- Ring that closes the moving end of a vacuum bellows against the stem passing through it.
- Datum: the stem's axis and the face of the stem block behind the ring.
- Stem: 29.98 mm across. A shoulder 34 mm across bears on the ring's front face, 6 mm from the datum face, and the block presses from behind. For service the stem draws out toward the gate, leaving the bellows in place.
- Bellows: 52 mm outside, 35 mm inside, diaphragms 0.1 mm thick, joined leak-tight at its outer edge.
- Seal to the stem: O-ring 29.5 x 2 mm, slid along the stem from the block's side.
- Room: 54 mm between the block's arms.
- Vacuum of 1e-7 mbar inside the bellows, air outside, 90 °C. Helium leak of the whole drive below 1e-10 Pa m³/s.
- 600 a year.

Since the stem has to come out, the ring is welded only to the bellows and seals on the stem with the O-ring. It is turned from 304, which suits both vacuum and welding. Bore, gland and weld lip are cut in one chucking, so they run true to each other.

The gland is 33 mm across and 3.9 mm deep, open at the back. The gap to the stem is 1.5 mm, which squeezes the 2 mm cord by about a quarter. The block's face closes the gland, so no internal groove has to be cut. On the stem the O-ring stands just under 34 mm across, so the mouth flares to 34.2 mm and takes it in without shaving it.

The body is 48 mm across, and only a 1 mm lip reaches out to the bellows' 52 mm. The weld then heats a thin edge instead of a 6 mm ring, and the lip still clears each arm by 1 mm.

The model, in CadQuery:

```python
"""Bellows collar."""

import cadquery as cq

LIP = 1
BELLOWS_OD = 52
COLLAR_D, COLLAR_T, COLLAR_EDGE = 48, 6, 0.3
COLLAR_GLAND, COLLAR_LEAD = (33, 3.9), (1.3, 0.6)  # for a cord of 2
TAIL_D = 30


def disc(d, z, length):
    return cq.Workplane("XY", origin=(0, 0, z)).circle(d / 2).extrude(length)


collar = (
    disc(COLLAR_D, 0, COLLAR_T)
    .union(disc(BELLOWS_OD, COLLAR_T - LIP, LIP))
    .cut(disc(TAIL_D, 0, COLLAR_T))
    .faces(">Z")
    .edges(cq.selectors.RadiusNthSelector(0))
    .chamfer(COLLAR_EDGE)
)

gland_d, gland_depth = COLLAR_GLAND
lead_length, lead_width = COLLAR_LEAD
collar = collar.cut(disc(gland_d, 0, gland_depth))  # the stem block closes this gland
collar = collar.cut(
    cq.Workplane(obj=cq.Solid.makeCone(gland_d / 2 + lead_width, gland_d / 2, lead_length))
)

result = collar
```
